- Cover over a satellite antenna and compass on top of a quadcopter, open to sun, dust and knocks.
- Must pass 1,575 MHz and hold no magnetic or conducting material.
- Datum: board's underside, z = 0, on the puck's axis, in mm; the tray meets the lid there. It is 51 across with a 1.8 wall and a lip 0.7 thick and 0.8 high.
- Board: 45 across, 1.6 thick, 2 mm holes at (±13, ±13). Steel screws of 1.7 mm come up to z = 5.2.
- Antenna: 25 × 25, top at z = 3.6, turned 45° so that its corners lie on the x and y axes.
- Cable: leaves along +x at z = 0 in a soft grommet with a 6.4 flange (x = 24 to 25.2) and a 5.0 neck (to x = 27). Half of it lies in the lid. The cable is 3.2 thick, as is the grommet's bore, and a bead of silicone grips it there.
- Lamp near the rim at (7, 19.5), to be seen from the side.
- Quantity: 2,000 a year.

The lid is moulded in ASA, which lets the satellite signal through and is not magnetic. It stands the sun too, where plain ABS turns chalky and brittle, and it moulds as ABS does. A moulded dome sheds dust and is stiff with a 1.8 mm wall. It is 8.5 mm high with a flat crown 16 mm across, and stays about 2 mm above the antenna's corners.

Four pillars of 4.2 mm stand opposite the antenna's flat sides, where there is room, and clamp the board to the tray. Their 1.6 mm holes are tapped M2 and 4.1 mm deep, which leaves about 0.8 mm of skin beneath the dome's surface. Steel screws in them would miss the need: they would put four magnetic, conducting pieces beside the compass and the antenna, 18.4 mm from the puck's axis. Nylon screws, M2 × 6, take their place. They are neither magnetic nor conducting, and come up to z = 4.2, which is 2.6 mm into the pillars. The board's designer is asked for 2.4 mm holes in place of 2 mm, and the tray's designer for the same holes and for 4.4 mm wells for the heads.

At the rear a half-round hood of 4.6 mm radius reaches x = 27. Inside, a wide pocket takes the grommet's flange and a 5 mm throat its neck, so a pull on the cable stops at the shell and not at the solder.

A notch in the rim shows the lamp, and a rebate takes the tray's lip. Left open, the notch would be a hole 3 mm wide and 3.8 mm high, which lets dust in on the board: it is filled with a clear neutral-cure silicone paste once the puck is closed. The outside has four curved scallops, 0.35 mm deep.

CAD program (CadQuery, mm):

```python
"""Puck lid, moulded in ASA."""

import math
import cadquery as cq

SIDES = (-1, 1)
WALL, DRAFT, LIP_T, LIP_H, LIP_PLAY, BOARD_T = 1.8, 1, 0.7, 0.8, 0.15, 1.6
SHUT_OFF = 4  # the edges of notches lean, so that core and cavity shut without rubbing
PILLAR_D, PILOT_D, PILOT_DEPTH = 4.2, 1.6, 4.1  # for nylon screws M2 x 6; the pillars' holes are tapped
PUCK_D, PUCK_HIGH, PUCK_FLAT_R = 51, 8.5, 8
PUCK_SCREWS = [(sx * 13, sy * 13) for sx in SIDES for sy in SIDES]
PUCK_LAMP = (7, 19.5)
SCALLOP_R, SCALLOP_AT, SCALLOP_W, SCALLOP_DEPTH = 22, 38.2, 0.7, 0.35
HOOD_R = 4.6
HOOD_END = 27
GROMMET_NECK = 5
GROMMET_D = 6.4


def rod(radius, x0, x1):
    return cq.Workplane("YZ", origin=(x0, 0, 0)).circle(radius).extrude(x1 - x0)


def lamp_window(x, y):
    """An opening in the right wall beside a lamp, filled with clear silicone once the case is closed"""
    width, length, high = 3, 7, BOARD_T + 2.2
    wider = 2 * math.tan(math.radians(SHUT_OFF)) * (high + LIP_H)
    return (
        cq.Workplane("XY", origin=(x, y + length / 2, -LIP_H))
        .rect(width + wider, length + wider)
        .workplane(offset=high + LIP_H)
        .rect(width, length)
        .loft(ruled=True)
    )


def dome(inset):
    radius, high = PUCK_D / 2 - inset, PUCK_HIGH - inset
    return (
        cq.Workplane("XZ")
        .lineTo(radius, 0)
        .ellipseArc(radius - PUCK_FLAT_R, high, 0, 90)
        .lineTo(0, high)
        .close()
        .revolve(360, (0, 0, 0), (0, 1, 0))
    )


# A lid with rebate and pillars
pillars = (
    cq.Workplane("XY", origin=(0, 0, BOARD_T))
    .pushPoints(PUCK_SCREWS)
    .circle(PILLAR_D / 2)
    .extrude(10, taper=-DRAFT)
    .intersect(dome(WALL / 2))
)
hood = (
    cq.Workplane("YZ", origin=(19, 0, 0))
    .moveTo(-HOOD_R, 0)
    .threePointArc((0, HOOD_R), (HOOD_R, 0))
    .close()
    .extrude(HOOD_END - 19)
)
rebate = cq.Workplane("XY").circle(PUCK_D / 2 - (WALL - LIP_T - LIP_PLAY)).extrude(LIP_H + LIP_PLAY)
pilots = (
    cq.Workplane("XY", origin=(0, 0, BOARD_T))
    .pushPoints(PUCK_SCREWS)
    .circle(PILOT_D / 2)
    .extrude(PILOT_DEPTH)
)
lid = (
    dome(0)
    .union(hood)
    .cut(dome(WALL))
    .union(pillars)
    .cut(rebate)
    .cut(pilots)
    .cut(rod(GROMMET_D / 2 + 0.1, 18, HOOD_END - WALL))
    .cut(rod(GROMMET_NECK / 2, 19, HOOD_END + 1))
    .cut(lamp_window(*PUCK_LAMP))
)

scallops = (
    cq.Workplane("XY", origin=(0, 0, 1.5))
    .polarArray(SCALLOP_AT, 45, 360, 4)
    .circle(SCALLOP_R)
    .circle(SCALLOP_R - SCALLOP_W)
    .extrude(PUCK_HIGH)
    .intersect(cq.Workplane("XY").circle(PUCK_D / 2 + 0.5).extrude(PUCK_HIGH))
    .cut(dome(SCALLOP_DEPTH))
)

result = lid.cut(scallops)
```
